We need a guide for the piston rod of a small air cylinder on a sheet-metal gripper. The rod is hard chromed, 11.96 mm in diameter, and slides 34.75 mm at 150 mm/s.

Take the top of the rod seal's groove as zero. The seal lies below it, 18 mm across, and your part must also keep it in. Above zero the aluminium barrel ends in a spigot 25.96 mm outside, which will be bored to suit you. The head closes over it at 8.5 mm.

When the gripper opens, its links pull the rod sideways for a moment; allow 700 N on the guide. The air is nearly dry. Quantity: 600 a year.

The part guides a chromed rod with little oil and takes short side loads, so I choose phosphor bronze, turned from bar with bore and outside in one chucking to keep them concentric.

It is 8 mm long. Less the edge chamfers, 700 N on 12 × 7.2 mm is 8.1 MPa, which is light for bronze.

The outside is 20.04 mm for a 20 mm seat: 0.04 mm of interference holds it in the aluminium, and the spigot keeps a wall of 3 mm. Being wider than the 18 mm seal, the bush closes the seal's groove without a separate ring.

Pressing shrinks the bore by an estimated 0.01 mm, so it is turned to 12.01 mm. The rod then runs with 0.04 mm of play. All four edges have 0.4 mm chamfers, which lead the bush into its seat and the rod into the bush from either end.

The part in CadQuery (millimetres):

```python
"""Rod bush."""

import cadquery as cq

SOFT_PRESS = 0.04  # interference of the rod bush in the aluminium barrel
LEAD = 0.4  # lead-in chamfers and broken edges
ROD_D = 12
ROD_BUSH_D, ROD_BUSH_H, ROD_BUSH_CLOSURE = 20, 8, 0.01  # its bore closes by so much when pressed in

result = (
    cq.Workplane("XY")
    .circle((ROD_BUSH_D + SOFT_PRESS) / 2)
    .circle((ROD_D + ROD_BUSH_CLOSURE) / 2)
    .extrude(ROD_BUSH_H)
    .faces("<Z or >Z")
    .edges()
    .chamfer(LEAD)
)
```
